A generator set stands on spring mounts, and each mount needs a firm seat on the housing's floor. The mount's foot is 290 × 180 mm and 12 mm thick, with two M16 × 30 screws 240 mm apart on its long centre line. It may load the seat with its full rating of 1,500 kg. The floor is a 5 mm steel plate that must stay unpierced, because it catches spilt oil and fuel. Centred under the mount, across its long side, runs a box member 100 mm wide; beyond it the floor has no support. The yearly need is 160.

Only the 100 mm member under the floor can carry the mount, so the seat must bring in the load from a foot 290 mm long. A piece of flat bar in S235, 300 × 200 × 20 mm, is sawn off, drilled, tapped and welded down. It stands 5 mm proud of the foot at each end and 10 mm at each side.

The foot reaches 95 mm past the member. At 14.7 kN / 290 mm = 51 N/mm, this bends the pad with 51 × 95² / 2 = 229 Nm, or 17 MPa over its section of 200 × 20 mm, without counting on the floor.

The thickness also serves the screws. Under the 12 mm foot 18 mm of thread remain, and they end inside the 20 mm pad. The floor below needs no holes.

CAD program (CadQuery, mm):

```python
"""Mount pad."""

import cadquery as cq

MOUNT_PAD, MOUNT_BOLTS = (300, 200, 20), 240

result = (
    cq.Workplane("XY")
    .rect(MOUNT_PAD[0], MOUNT_PAD[1])
    .extrude(MOUNT_PAD[2])
    .pushPoints([(-MOUNT_BOLTS / 2, 0), (MOUNT_BOLTS / 2, 0)])
    .circle(16 / 2)
    .cutThruAll()
)
```
